On the left of a bench microscope a plastic focus knob sits on the end of the cross shaft. We need the hub between them, 2,000 a year.

1. The shaft's end is smooth, 5.97 mm thick, and stands 11 mm out of its bush. It is a tube: the fine-focus shaft, 3 mm thick, turns in its 3.2 mm bore.
2. A fitter slides the hub up to the bush's end face, which sets the shaft's end float, and then locks it there. It must come off again for service.
3. The knob centres on the hub with a 48.2 mm bore, 4.2 mm deep. Three M3 screws come in from outside, on a 17.5 mm radius, at 75, 180 and 285 degrees.
4. Beyond that seat the knob is hollow, with a free space 28 mm across and 13 mm deep. The knob goes on after the hub is locked.
5. A user may heave on the knob with 1 N m.

End float is set by hand at assembly, so this hub needs a fit that slides and a lock that opens. Its bore is reamed to 6 mm, 0.03 mm over the shaft, and two M3 set screws hold it anywhere along the smooth end.

It is turned from brass C360, which also takes the small threads well. The flange is 48 mm across and 4 mm thick: it centres the knob and gives its screws up to eight turns of thread.

The set screws need metal outside the flange, where a key can reach them before the knob goes on. A boss of 14 mm runs out to 11 mm, the length of the shaft's end. The screws sit 7.5 mm out, with 2 mm of boss on either side.

They stand 120 degrees apart, so both push the shaft against the far side of the bore. To hold 1 N m at a friction of 0.15, each must press with 1,000 / (3 x 3 x 0.15) = 740 N. That is a lot for M3, so slipping under a heave must be tested. The screws press on a tube with a wall of only 1.4 mm, so the same test must show that the fine-focus shaft still turns freely in it.

CAD program (build123d, mm):

```python
"""Clamp hub."""

from functools import cache
from math import cos, radians, sin
from build123d import *

CUT = Mode.SUBTRACT
UP = (0, 0, 1)
DOWN = (0, 0, -1)
COARSE = {1.6: 0.35, 2: 0.4, 2.5: 0.45, 3: 0.5, 4: 0.7}  # metric thread pitches
HUB_T = 4
HUB_BOSS = 11


def polar(r, angle):
    return r * cos(radians(angle)), r * sin(radians(angle))


def drilled(d, depth, along, points, **more):
    return [dict(at=tuple(p), along=tuple(along), d=d, depth=depth, **more) for p in points]


def tapped(d, depth, along, points):
    return drilled(d - COARSE[d], depth + 2 * COARSE[d], along, points, tap=d, tap_depth=depth)


def spot(place, *point):
    return tuple((place * Pos(*point)).position)


def way(place, direction=UP):
    return tuple(Vector(spot(place, *direction)) - place.position)


def radial(holes, d, depth, r, angle, z, place=Pos()):
    """A hole toward the place's Z axis."""
    return holes(d, depth, way(place, (*polar(-1, angle), 0)), [spot(place, *polar(r, angle), z)])


HUB_SCREWS = tapped(3, HUB_T + 1, DOWN, [(*polar(17.5, a), HUB_T) for a in (75, 180, 285)])
HUB_CLAMP = [radial(tapped, 3, 5, 7, a, 7.5)[0] for a in (0, 120)]


def polygon(points, r=0):
    with BuildSketch() as sketch:
        Polygon(*points, align=None)
        if r:
            fillet(sketch.vertices(), r)
    return sketch.sketch


@cache
def turned(*profile, edge=0.2):
    """A round piece from (diameter, z) or (diameter, z, radius) points; its square outer edges are broken."""
    points = [Vector(p[0] / 2, p[1]) for p in profile]
    face = polygon(points).face()

    def square(k):
        a, b = points[k - 1] - points[k], points[(k + 1) % len(points)] - points[k]
        return (a + b).X < 0 and abs(a.dot(b)) < 1e-6 and min(a.length, b.length) > 2.6 * edge and face.is_inside(points[k] + (a.normalized() + b.normalized()) / 50)

    with BuildPart() as piece:
        with BuildSketch(Plane.XZ) as section:
            add(face)
            corners = [section.vertices().sort_by_distance(p)[0] for k, p in enumerate(points) if edge and len(profile[k]) == 2 and square(k)]
            if corners:
                chamfer(corners, edge)
            for d, z, radius in (p for p in profile if len(p) == 3):
                fillet(section.vertices().sort_by_distance((d / 2, z))[0], radius)
        revolve(axis=Axis.Z)
    return piece.part


def mouth(hole):
    """The place of a hole's mouth, Z pointing out of it."""
    return Location(Plane(hole["at"], z_dir=-Vector(hole["along"])))


def hole_shape(h):
    d, depth, wide = h["d"], h["depth"], h.get("tap", h.get("ream", h["d"]))
    step, sunk = h.get("tap_depth", depth - 0.5), h.get("countersink", wide)
    profile = [(0, 0.5), (sunk, 0.5), (sunk, 0), (wide, (wide - sunk) / 2), (wide, -step), (d, -step), (d, -depth), (0, -depth - 0.3 * d)]
    return turned(*dict.fromkeys(profile), edge=0)


def drill(holes):
    add([mouth(hole) * hole_shape(hole) for hole in holes], mode=CUT)


blank = turned((6, 0), (48, 0), (48, HUB_T), (14, HUB_T), (14, HUB_BOSS), (6, HUB_BOSS))
holes = HUB_CLAMP + HUB_SCREWS

with BuildPart() as piece:
    add(blank)
    drill(holes)

result = piece.part
```
